Design the shaft of a 26 N m servomotor (70 N m peak, about 4,300 rpm), measured from its mounting face with plus toward the rear. It carries a pinion bored Ø35 from −72 to −10, with a Ø10 cross pin at −55; a lip seal on Ø40 at −4 to +3; bearings of 40 mm bore at 7 to 25 and 30 mm bore at 145 to 161; a rotor of 48 mm bore at 40 to 130; a brake hub of 27 mm bore at 172 to 192; and a resolver of 17 mm bore at 207 to 223. In the worst of its three places in the robot the pinion's teeth push sideways with 3.0 kN at −141.5, and 2,400 shafts are needed a year.

The pinion overhangs far, so bending governs. At −5, where the Ø35 end meets the bearing seat, the moment is 3,000 × 136.5 = 410 N m. Divided by 4,209 mm³ that is 97 MPa, reversing with every turn. 42CrMo4 takes this with room for the notch at the shoulder, but only if the corner is rounded; a Ø30 end would see 154 MPa. So the one at −5 has a radius of 1.5 mm, which about doubles the 97 MPa to 195, against some 350 that the steel endures; left sharp, with only a tool tip's 0.2 mm in it, it would more than triple the 97 and use up nearly all of that. The one at 25 has 0.8 mm, which the front bearing's own 1.1 mm corner clears.

The shaft is thickest at the rotor, Ø48.04, and steps down both ways, so the parts slide on from the two ends. Only the front bearing has to pass over the seal's track, which its light grip allows. The front bearing stops against the Ø48 step, the rear one against a Ø36 collar.

It is turned between chuck and tailstock, then ground on its seats, since each needs its own grip: 0.01 mm under the bearings, 0.04 under the rotor, and 0.05 under the pinion and the brake hub, which are shrunk on because they carry the load when the power fails. The reamed cross hole backs up the pinion's shrink fit; there the hub shares the bending.

CAD program (build123d, mm):

```python
"""Large motor shaft."""

import math
from collections import namedtuple
from build123d import *

GRIP = 0.03  # on a shaft that is pressed into its hub
LIGHT_GRIP, ROTOR_GRIP = 0.01, 0.04  # on the ground seats for bearings, and for the rotors, which go warm onto a chilled shaft
SHRINK_GRIP = 0.05  # on the motor shafts, under the pinions and the brake hubs, which are shrunk on
LEAD_IN = 0.8
PITCH = {3: 0.5, 4: 0.7, 5: 0.8, 6: 1, 8: 1.25, 10: 1.5, 12: 1.75, 16: 2, 20: 2.5, 24: 3}
FRONT = (1, 0, 0)
LEFT = (0, 1, 0)
Motor = namedtuple("Motor", "flange body notch cover cover_notch spigot circle screw plate stack shield cap length cone stator shaft front rear seal stub tie cover_screw "
                            "brake brake_screw resolver sockets bearings torque watts amps")
MOTORS = {
    "Large": Motor(188, 176, 62, 146, 50, 130, 215, (12, 40), 22, 148, 170, 229, 245, (118, 72), (164, 112, 12), 48, (40, 80, 18), (30, 62, 16), (40, 55, 7), (35, 70),
                   (6, 150, 76, 46), (5, 12, 40, 63), (104, 34), (5, 50, 44), 17, [(26, 188), (-26, 188)], ("6208", "6206"), (26, 70), 6000, 19),
    "Small": Motor(126, 126, 37, 126, 37, 80, 130, (8, 35), 20, 134, 152, 211, 228, (102, 72), (104, 70, 10), 32, (25, 52, 15), (20, 47, 14), (25, 35, 7), (20, 32),
                   (6, 130, 55, 25), (4, 10, 24, 53), (80, 30), (4, 45, 34), 15, [(-18, 186), (18, 186)], ("6205", "6204"), (9, 28), 2500, 8),
}


def polar(r, angle):
    return r * math.cos(math.radians(angle)), r * math.sin(math.radians(angle))


def facing(at, way, turn=0):
    """A plane at a point, with its normal along way, turned about it."""
    normal = Vector(way).normalized()
    ahead = Vector(FRONT if abs(normal.X) < 0.99 else LEFT)
    return Plane(Plane(at, x_dir=ahead - normal * ahead.dot(normal), z_dir=normal).location * Rot(0, 0, turn))


def belt(circles):
    """The face inside a belt laid anticlockwise round circles (u, v, r); r < 0 is a hollow, r = 0 or none a sharp corner."""
    circles = [(Vector(c[0], c[1]), c[2] if len(c) > 2 else 0) for c in circles]
    pairs = list(zip(circles, circles[1:] + circles[:1]))
    normals = [math.degrees(math.atan2((b - a).Y, (b - a).X) - math.acos((ra - rb) / (b - a).length)) for (a, ra), (b, rb) in pairs]
    edges = []
    for k, ((a, ra), (b, rb)) in enumerate(pairs):
        came, goes = normals[k - 1], normals[k]
        if ra:
            sweep = (goes - came) % 360 - (360 if ra < 0 else 0)
            edges.append(Edge.make_three_point_arc(*(a + Vector(polar(ra, came + sweep * t)) for t in (0, 0.5, 1))))
        edges.append(Edge.make_line(a + Vector(polar(ra, goes)), b + Vector(polar(rb, goes))))
    return Face(Wire(edges))


def corners(points):
    """The face of a polygon whose corners (u, v, r) are rounded."""
    flat = [Vector(p[0], p[1]) for p in points]
    if sum(a.cross(b).Z for a, b in zip(flat, flat[1:] + flat[:1])) < 0:
        return corners(points[::-1])
    circles = []
    for k, p in enumerate(points):
        r = p[2] if len(p) > 2 else 0
        back, on = (flat[k - 1] - flat[k]).normalized(), (flat[(k + 1) % len(flat)] - flat[k]).normalized()
        centre = flat[k] + (back + on) * (r / abs(back.cross(on).Z)) if r else flat[k]
        circles.append((centre.X, centre.Y, math.copysign(r, on.cross(back).Z)))
    return belt(circles)


def spun(profile, at=Plane.XY):
    """A profile of (r, z) or (r, z, corner radius) as a solid round the normal of at."""
    return at * Solid.revolve(Plane.XZ * corners(profile), 360, Axis.Z)


Seat = namedtuple("Seat", "at way d clear core fit", defaults=(0, False))  # a round face at `at`, free for `clear` above it; core: the hole already in it; fit: H7 with a lead-in
Spigot = namedtuple("Spigot", "at way d outer high")  # a round boss that is left standing on a shoulder at `at`
Drilled = namedtuple("Drilled", "spots way d depth ream", defaults=(False,))
Tapped = namedtuple("Tapped", "spots way d depth pitch", defaults=(None,))
Sunk = namedtuple("Sunk", "spots way d depth")  # flat-bottomed counterbore


def pitch_of(hole):
    return hole.pitch or PITCH[hole.d]


def core_hole(hole):
    """Diameter and depth of the drill under a thread."""
    d = hole.d - pitch_of(hole)
    return round(d, 1) if d < 13 else round(2 * d) / 2, hole.depth + 2.5 * pitch_of(hole)


def cutters(feature):
    """The metal that a feature takes away."""
    if isinstance(feature, Seat):
        r, h = feature.d / 2, feature.clear
        mouth = [(r, h - LEAD_IN), (r + LEAD_IN, h), (r + LEAD_IN, h + 0.5), (0, h + 0.5)] if feature.fit else [(r, h), (0, h)]
        return [spun([(0, 0), (r, 0), *mouth], facing(feature.at, feature.way))]
    if isinstance(feature, Spigot):
        return [spun([(feature.d / 2, 0), (feature.outer / 2, 0), (feature.outer / 2, feature.high), (feature.d / 2, feature.high)], facing(feature.at, feature.way))]
    r, depth = feature.d / 2, feature.depth
    floor = [(r, -depth), (0, -depth)]
    if isinstance(feature, Tapped):
        d, deep = core_hole(feature)
        floor = [(r, -depth), (d / 2, -depth), (d / 2, -deep), (0, -deep - d / 2 * math.tan(math.radians(20)))]
    if isinstance(feature, Drilled):
        floor = [(r, -depth), (0, -depth - r * math.tan(math.radians(20)))]
    return [spun([(0, 0.5), (r, 0.5), *floor], facing(spot, feature.way)) for spot in feature.spots]


def machine(features):
    """Cuts the features out of the part that is being built: faces and seats first, then the holes."""
    for kinds in ((Seat, Spigot), (Sunk,), (Drilled, Tapped)):
        if tools := [tool for f in features if isinstance(f, kinds) for tool in cutters(f)]:
            add(tools, mode=Mode.SUBTRACT)


def stepped(steps, bore=0, edge=0.5):
    """The profile of a shaft from (diameter, from, to), with a lead-in on each shoulder."""
    profile = [(bore / 2, steps[0][1])]
    for k, (d, z0, z1) in enumerate(steps):
        before, after = (steps[j][0] if 0 <= j < len(steps) else 0 for j in (k - 1, k + 1))
        profile += [(d / 2 - edge, z0), (d / 2, z0 + edge)] if d > before + 2 * edge else [(d / 2, z0)]
        profile += [(d / 2, z1 - edge), (d / 2 - edge, z1)] if d > after + 2 * edge else [(d / 2, z1)]
    return profile + [(bore / 2, steps[-1][2])]


PINION_HUB = {"Large": (48, -10, 10, 45, -55), "Small": (32, -8, 6, 28, -20)}  # diameter, mouth, cross pin's diameter and length, its height


def cross_hole(size, d):
    _, _, pin, _, z = PINION_HUB[size]
    return Drilled([(d / 2, 0, z)], FRONT, pin, d + 1, True)


SPIGOT_IN = 3
ROOT_RADII = (1.5, 0.8)  # in the inside corners behind the pinion's end and at the front bearing's stop, where the shaft bends most


def brake_seat(m):
    return m.rear[0] - 3


def motor_shaft_steps(size):
    m = MOTORS[size]
    front, rear, brake = m.plate + SPIGOT_IN, m.stack - SPIGOT_IN, m.shield + m.brake[1]
    return [(m.stub[0] + SHRINK_GRIP, -m.stub[1], -5), (m.front[0] + LIGHT_GRIP, -5, front), (m.shaft + ROTOR_GRIP, front, rear - 4), (m.rear[0] + 6, rear - 4, rear), (m.rear[0] + LIGHT_GRIP, rear, m.shield + 2),
            (brake_seat(m) + SHRINK_GRIP, m.shield + 2, brake + 3), (m.resolver + GRIP, brake + 3, brake + 20)]


def motor_shaft_profile(size):
    steps = motor_shaft_steps(size)
    roots = {(d / 2, end): r for (d, _, end), r in zip(steps, ROOT_RADII)}
    return [(*p, roots.get(p, 0)) for p in stepped(steps)]


size = "Large"
profile = motor_shaft_profile(size)
features = [cross_hole(size, MOTORS[size].stub[0] + SHRINK_GRIP)]

with BuildPart() as part:
    with BuildSketch(Plane.XZ):
        add(corners(profile))
    revolve(axis=Axis.Z)
    machine(features)

result = part.part
```
